Please design the piece that fixes an enamelled oven box in the cast front of a stove and seals it there, so that flue gas behind the front cannot reach the oven.

Datum: centre of the box's mouth, in the plane of its front edges. The box is 370 × 160 mm outside, of 1.21 mm steel, and goes in from the front through an opening with 1.5 mm of play all round. The front's face lies 2.2 mm behind the datum plane; a 3 mm fibre gasket fills that gap when squeezed. M5 threads in the front are at x ±194, at heights −39 and +46. A ridge for the door's seal surrounds the area: 406 × 191 mm inside, with 17 mm corners. The shut door's screw heads come within 4.7 mm of the datum plane. The box must still come out for renewal. 2,000 a year.

Sealing a sheet box on an iron face takes a flange, and a flat ring welded round the mouth is the simplest one. The box's edges butt on its rear face, and its opening matches the inside of the box, so no step catches a dish.

Outside it measures 402 × 187 mm, 2 mm inside the ridge all round. That gives a band about 17 mm wide at the sides, room for the 5.5 mm screw holes, and nearly 15 mm above and below.

The ring is 1.9 mm thick, which leaves 2.8 mm to the door's screw heads. Alone it would bow between screws 388 mm apart. Welded to the floor and roof of the box, which stand edge-on behind it, it stays straight and presses the gasket along its whole length with four screws.

It is laser cut from DC01EK steel, since plain DC01 is apt to shed flakes of enamel after firing, and enamelled together with the box.

CAD program (FreeCAD, mm):

```python
"""Oven frame. Seam welded round the oven's mouth; it presses the gasket that keeps smoke out.
The brief's datum, the centre of the mouth, lies at (0, -205.2, 809); -Y points out of the oven and Z up."""

import FreeCAD as App
import Part
from FreeCAD import Vector

HALF_D = 200
OUT = 3
DOOR_FOOT = 700
DOOR_HEAD = 918
DOOR_RIM = 5.5
ROPE = 10
ROPE_X = 206
ROPE_R = 20
SEAL_LIP = 6
GASKET = 3
GASKET_SQUEEZE = 0.8
SEAL = GASKET - GASKET_SQUEEZE
THIN, MID = 1.21, 1.9
BEND_R = 1.2
OVEN_HALF = 185
OVEN_FOOT = 729
OVEN_HEAD = 889
OVEN_SCREW_X = 194
OVEN_SCREW_Z = (770, 855)

front = -(HALF_D + OUT + SEAL)


def panel(half, z0, z1, r, thickness):
    """A plate with rounded corners, centred across the oven's front."""
    plate = Part.makeBox(2 * half, thickness, z1 - z0, Vector(-half, front - thickness, z0))
    corners = [e for e in plate.Edges if abs(e.tangentAt(e.FirstParameter).y) > 0.99]
    return plate.makeFillet(r, corners)


def rope_line(grow, thickness):
    inset = DOOR_RIM + ROPE / 2 - grow
    return panel(ROPE_X + grow, DOOR_FOOT + inset, DOOR_HEAD - inset, ROPE_R + grow, thickness)


def oven_mouth(grow, thickness):
    return panel(OVEN_HALF + grow, OVEN_FOOT - grow, OVEN_HEAD + grow, BEND_R, thickness)


OVEN_SEATS = [(s * OVEN_SCREW_X, z) for s in (-1, 1) for z in OVEN_SCREW_Z]

grow = -THIN
thickness = MID

# Round holes through sheet.
holes = [
    Part.makeCylinder(5.5 / 2, 20, Vector(x, front - 10, z), Vector(0, 1, 0))
    for x, z in OVEN_SEATS
]

result = (
    rope_line(-SEAL_LIP / 2 - 2, thickness)
    .cut(oven_mouth(grow, thickness))
    .cut(holes)
)
Part.show(result)
```
